This is one half of an adjustable link in a door closer; an M8 x 1.25 rod screws into it to set the length. All distances are from the elbow pivot.

A folded steel link holds this part by a 4 mm cross rivet at 16.5 mm, between cheeks 5.6 mm apart. The link's eye takes up the first 7.2 mm, and its cheeks end at 21.5 mm. The open end is at 119.5 mm, where a thin M8 nut, 13 mm across flats, jams against it. The rod must be able to go in by 79 mm.

Below, the closer's other arm turns with its face 10 mm from this part's axis. The link carries up to 820 N, push or pull. The factory can't swage. We make 100,000 a year, and they are in plain sight.

A rod that goes in 79 mm needs a long bore, so I start from tube and spare the drilling. Stock of 12 mm with a 2.5 mm wall has a 7 mm bore, which an M8 tap can enter directly, though the thread comes out slightly shallow. Its two walls pressed together make a 5 mm blade for the 5.6 mm gap.

I draw the flattened blade 17.4 mm wide, which is generous: the tube's 74.6 mm² of metal makes about 16 mm at 5 mm thick. Half of 17.4 mm is 8.7 mm, so it clears the arm below by at least 1.3 mm. The blade is 13 mm long, with a 4.2 mm hole for the rivet 6.3 mm from its tip.

The thread is 81 mm deep and stops just short of where the tube begins to flatten. At the mouth the outside tapers to a 10.4 mm neck, turned because it can't be swaged. That leaves 1.2 mm of wall beside the thread, where 820 N over 35 mm² is only 24 MPa.

Mild steel S235 flattens without cracking. The tube is painted.

The model, in FreeCAD:

```python
"""Forearm tube. One thick-walled tube, tapped in its bore; the neck is turned, where a swager would draw it down.
z runs from the blade's tip, 10.2 mm from the elbow pivot, to the open end"""

import math

import FreeCAD as App
import Part
from FreeCAD import Vector

TUBE_END = 119.5
NECK_L = 9
NECK_TAPER = 8
TUBE_D, TUBE_WALL, NECK_D = 12, 2.5, 10.4
ROD_D = 8
TUBE_TAP = 81
BLADE_L, BLADE_HOLE = 13, 6.3  # the flat end's length, and its hole from the tip
LINK_L = 16.5
RIVET_HOLE = 4.2
TUBE_BORE, TUBE_L = TUBE_D - 2 * TUBE_WALL, TUBE_END - LINK_L + BLADE_HOLE


def slot(wide, thick, z):
    x, r = (wide - thick) / 2, thick / 2
    return Part.Wire(
        [
            Part.LineSegment(Vector(-x, r, z), Vector(x, r, z)).toShape(),
            Part.Arc(Vector(x, r, z), Vector(x + r, 0, z), Vector(x, -r, z)).toShape(),
            Part.LineSegment(Vector(x, -r, z), Vector(-x, -r, z)).toShape(),
            Part.Arc(Vector(-x, -r, z), Vector(-x - r, 0, z), Vector(-x, r, z)).toShape(),
        ]
    )


def flat_end(d, thick, wide):
    """An end pressed flat across y, from z = 0 to where it is round again; a tube's taper is drawn solid"""
    blade = Part.Face(slot(wide, thick, 0)).extrude(Vector(0, 0, BLADE_L))
    taper = Part.makeLoft(
        [slot(wide, thick, BLADE_L), slot(d + 0.01, d, BLADE_L + 1.2 * d)], True
    )
    rivet = Part.makeCylinder(
        RIVET_HOLE / 2, d, Vector(0, -d / 2, BLADE_HOLE), Vector(0, 1, 0)
    )
    return blade.fuse(taper).cut(rivet)


round_from, neck = BLADE_L + 1.2 * TUBE_D, TUBE_L - NECK_L
profile = Part.makePolygon(
    [
        Vector(0, 0, round_from),
        Vector(TUBE_D / 2, 0, round_from),
        Vector(TUBE_D / 2, 0, neck - NECK_TAPER),
        Vector(NECK_D / 2, 0, neck),
        Vector(NECK_D / 2, 0, TUBE_L),
        Vector(0, 0, TUBE_L),
        Vector(0, 0, round_from),
    ]
)
barrel = Part.Face(profile).revolve(Vector(0, 0, 0), Vector(0, 0, 1), 360)
bore = Part.makeCylinder(TUBE_BORE / 2, TUBE_L - round_from, Vector(0, 0, round_from))
tap = Part.makeCylinder(ROD_D / 2, TUBE_TAP, Vector(0, 0, TUBE_L - TUBE_TAP))
tube = (
    flat_end(TUBE_D, 2 * TUBE_WALL, math.pi * (TUBE_D - TUBE_WALL) / 2 + TUBE_WALL)
    .fuse(barrel)
    .cut(bore)
    .cut(tap)
)

result = tube
Part.show(result)
```
